At the front end of a narrow conveyor, a flat belt 30 mm wide and 1 mm thick has to turn round a free-running roller. Please design that roller; we build 60 a year.

Datum is the middle of its fixed axle. The side plates' inner faces lie 16 mm to either side. Two 625 bearings (5 x 16 x 5) sit on the axle from 10 to 15 mm each side of the middle, against shoulders of a 7 mm thick centre part. Their inner rings are 8.5 mm across. The belt's inner face must run 11 mm above the axis, level with the slide bed, which starts 14 mm behind the axis.

The belt runs at 150 mm/s. If it jams, the motor can load the roller with 220 N across the axle. The axle can be shifted at each end, up to 6 mm forward or 2 mm back, to track the belt. Dry indoor hall.

The bed's height sets the diameter at 22 mm, and that leaves 3 mm to the bed's edge, or 1 mm with the axle shifted fully back. A length of 30 mm carries the full belt and leaves 1 mm to each side plate.

I turn it from 6061 bar. The load is small: 220 N over two bearings is 110 N each, or 110 / (16 x 5) = 1.4 MPa on a seat. Steel would only add weight for the belt to start and stop.

Each end has a 16 mm seat, 5 mm deep, bored about 0.015 mm under size to grip the outer ring, with a 0.5 mm lead-in. Under the crown's tapers that leaves a wall of at least 2.75 mm, short of the end chamfers. Between the seats runs a 13 mm bore. Its step stops the outer rings exactly 10 mm from the middle and stays clear of the inner rings and the axle.

The face has a crown: 22 mm across over the middle 10 mm, tapering to 21.5 mm at the chamfer of each end. Squaring the axle sets the belt's track, but on a plain cylinder nothing would hold it there, and the side plates are only 1 mm away. The belt's middle still runs level with the bed, and its edges lie at most 0.25 mm lower on the roller. The roller stays bare, so the seats keep their size.

The model, in OpenSCAD:

```openscad
// Cross idler. The origin is the middle of the axle, which runs along z here.

$fn = 96;

SEAT = -0.015;
LEAD_IN = 0.5;
CROSS_BELT = 30;
CROSS_ROLLER = 22;
CROWN = 0.5;  // how much smaller the face is across at its ends
CROWN_FLAT = 10;  // the middle of the face, at full diameter
eps = 0.01;

// A crowned shaft with a chamfer of lead at both ends. The crown centres the belt.
module crowned_rod(d, length, lead) {
    end_r = (d - CROWN) / 2;
    rotate_extrude()
        polygon([
            [0, 0],
            [end_r - lead, 0],
            [end_r, lead],
            [d / 2, (length - CROWN_FLAT) / 2],
            [d / 2, (length + CROWN_FLAT) / 2],
            [end_r, length - lead],
            [end_r - lead, length],
            [0, length]
        ]);
}

module bore(d, depth) {
    translate([0, 0, -eps])
        cylinder(d = d, h = depth + 2 * eps);
}

// A bearing's seat with its lead-in.
module seat(d, depth) {
    r = (d + SEAT) / 2;
    rotate_extrude()
        polygon([
            [0, -eps],
            [r + LEAD_IN, -eps],
            [r + LEAD_IN, 0],
            [r, LEAD_IN],
            [r, depth],
            [0, depth]
        ]);
}

// A crowned tube with a bearing's seat in each end.
module idler(d, length, bearing_d, bearing_width, inside) {
    difference() {
        translate([0, 0, -length / 2])
            crowned_rod(d, length, lead = 0.5);
        translate([0, 0, -length / 2])
            bore(inside, length);
        for (way = [0, 1])
            mirror([0, 0, way])
                translate([0, 0, -length / 2])
                    seat(bearing_d, bearing_width);
    }
}

idler(CROSS_ROLLER, CROSS_BELT, 16, 5, 13);
```
